This lid closes a toy's gear case and guides the rotor mast that rises through it.

- Datum: ball's centre, z up the mast, angles from +x.
- Case rim at z 14.6. Its opening is 9.02 mm in radius, with two bays of 2.72 mm radius: 9.6 mm out at 165° and 10.3 mm out at 183.7°.
- Two 1.2 mm screws, 10.8 mm out at 60° and 240°.
- Mast: 2 mm tube in two bushes, 3.5 mm across and 2.5 mm long. The lower one starts at z 13.9, the upper one ends at z 22.4.
- Idler pin: 1 mm, in the second bay, top at z 15.8. The idler's top is at z 13.9 and it must stay in line with its gears.
- Main gear below: top at z 13.8, 17.2 mm across.
- The ball's opening round the mast is 4.6 mm.
- Lift of up to 0.37 N pushes the lower bush upward; falls knock the mast sideways.
- 500,000 needed yearly.

The cover has to put the mast and the top of the idler's pin in the right place, and the screws alone, in 1.4 mm holes, can't. A 0.4 mm spigot does it. It fits the round opening with 0.02 mm of gap and fills both bays, so the cover can't turn.

It is moulded in nylon with a 1 mm lid. The 4.5 mm neck passes through the ball's opening. Two bush seats of 3.42 mm, one from each end, press the bushes by 0.08 mm. The lower seat ends in a shoulder, so lift pushes its bush home rather than out.

Two crossed ribs up to z 17.4 stiffen the neck's foot against side knocks. The idler pin's seat is blind and 1.05 mm wide: the pin is held upright and can't climb out. The outside follows the case, with an ear at each screw.

The part in build123d (millimetres):

```python
"""Gear cover."""

from functools import cache
from math import acos, cos, degrees, radians, sin, tan
from build123d import *

WALL = 1
DRAFT, POST_DRAFT = 1, 0.6
LEAD_IN = 0.3
FIRM_PRESS = 0.08  # on the diameter, round the bushes
SNUG = 0.05  # play on the diameter, round the idler's pin
END_PLAY = 0.1
CLEAR_D = 1.4
BOSS_D = 3.5
CENTRES, IDLER_R, IDLER_CENTRES = 9.6, 10.3, 3.3
MOTOR_ANGLE = 165
IDLER_ANGLE = MOTOR_ANGLE + degrees(acos((CENTRES**2 + IDLER_R**2 - IDLER_CENTRES**2) / (2 * CENTRES * IDLER_R)))
GEAR_HUB_H = 2.7
LOWER_GEAR_Z = 8.3
UPPER_GEAR_Z = LOWER_GEAR_Z + 2 * GEAR_HUB_H + END_PLAY  # its upper face
IDLER_Z, IDLER_W = 10.5, 3.4  # clear of the lower gear, which rises in flight
IDLER_PIN_Z, IDLER_PIN_D, IDLER_PIN_L, IDLER_BOSS_D = 7.8, 1, 8, 2.6
IDLER_SEAT_TOP = IDLER_PIN_Z + IDLER_PIN_L + END_PLAY
FLOOR_Z, CASE_TOP = 7, 14.6
DECK_Z = FLOOR_Z + WALL
CASE_R, BAY_R, CASE_WALL = 10.1, 3.8, 1.2
COVER_SCREW_R, COVER_SCREW_ANGLE = 10.8, 60
SPIGOT_H, SPIGOT_GAP, SPIGOT_LEAD = 0.4, 0.02, 0.15
NECK_D, NECK_BORE, NECK_TOP = 4.5, 2.5, 22.4
RIB_R, RIB_TOP = 4.2, 17.4
BUSH_D = 3.5
BUSH_L = 2.5
BUSH_Z = UPPER_GEAR_Z + END_PLAY  # the lower bush takes the lift
UNDER_BASE = (Align.CENTER, Align.CENTER, Align.MAX)


def polar(r, angle):
    return r * cos(radians(angle)), r * sin(radians(angle))


MOTOR_AT, IDLER_AT = polar(CENTRES, MOTOR_ANGLE), polar(IDLER_R, IDLER_ANGLE)
BAYS = [MOTOR_AT, IDLER_AT]
CASE_LEAN = (CASE_TOP - DECK_Z) * tan(radians(DRAFT))
COVER_SCREWS = [polar(COVER_SCREW_R, COVER_SCREW_ANGLE + turn) for turn in (0, 180)]


def led_in_hole(d, depth, lead_in=LEAD_IN):
    """A hole from the origin along -Z, with a mouth of 30 degrees."""
    with BuildPart() as hole:
        with BuildSketch(Plane.XZ):
            Polygon((0, 0), (0, -depth), (d / 2, -depth), (d / 2, -lead_in), (d / 2 + lead_in * tan(radians(30)), 0), align=None)
        revolve(axis=Axis.Z)
    return hole.part


def case_outline():
    with BuildSketch() as outline:
        Circle(CASE_R)
        with Locations(*BAYS):
            Circle(BAY_R)
        with Locations(*COVER_SCREWS):
            Circle(BOSS_D / 2)
    return outline.sketch


@cache
def make_gear_cover():
    """Lid of the gear case; its neck carries the two bushes. The spigot fills the bays too, and so clocks it at the idler."""
    top, over_idler = CASE_TOP + WALL, IDLER_Z + IDLER_W + END_PLAY
    ring_r, plug_r = (r - CASE_WALL + CASE_LEAN - SPIGOT_GAP for r in (CASE_R, BAY_R))
    with BuildPart() as cover:
        with BuildSketch(Plane.XY.offset(CASE_TOP)):
            add(case_outline())
        extrude(amount=WALL)
        with Locations((0, 0, CASE_TOP)):  # spigot
            Cone(ring_r - SPIGOT_LEAD, ring_r, SPIGOT_H, align=UNDER_BASE)
            Cylinder(ring_r - WALL, SPIGOT_H, align=UNDER_BASE, mode=Mode.SUBTRACT)
            with Locations(*BAYS):
                Cone(plug_r - SPIGOT_LEAD, plug_r, SPIGOT_H, align=UNDER_BASE)
        with BuildSketch(Plane.XY.offset(top)):
            Circle(NECK_D / 2)
        extrude(amount=NECK_TOP - top, taper=POST_DRAFT)
        for plane in (Plane.XZ, Plane.YZ):  # ribs
            with BuildSketch(plane):
                Polygon((-RIB_R - 2, top), (RIB_R + 2, top), (RIB_R, RIB_TOP), (-RIB_R, RIB_TOP), align=None)
            extrude(amount=WALL / 2, both=True)
        with BuildSketch(Plane.XY.offset(CASE_TOP)):
            Circle(NECK_BORE / 2)
        extrude(amount=NECK_TOP - CASE_TOP, taper=-POST_DRAFT, mode=Mode.SUBTRACT)
        with Locations((0, 0, NECK_TOP)):  # bush seats
            add(led_in_hole(BUSH_D - FIRM_PRESS, BUSH_L, 0.1), mode=Mode.SUBTRACT)
        with Locations(Pos(0, 0, CASE_TOP) * Rot(180, 0, 0)):
            add(led_in_hole(BUSH_D - FIRM_PRESS, BUSH_Z + BUSH_L - CASE_TOP), mode=Mode.SUBTRACT)
        with BuildSketch(Plane.XY.offset(over_idler)):  # blind seat for the top of the idler's pin
            with Locations(IDLER_AT):
                Circle(IDLER_BOSS_D / 2)
        extrude(amount=IDLER_SEAT_TOP + 0.6 - over_idler)
        with Locations(Pos(*IDLER_AT, over_idler) * Rot(180, 0, 0)):
            add(led_in_hole(IDLER_PIN_D + SNUG, IDLER_SEAT_TOP - over_idler), mode=Mode.SUBTRACT)
        with BuildSketch(Plane.XY.offset(CASE_TOP)):
            with Locations(*COVER_SCREWS):
                Circle(CLEAR_D / 2)
        extrude(amount=WALL, mode=Mode.SUBTRACT)
    return cover.part


result = make_gear_cover()
```
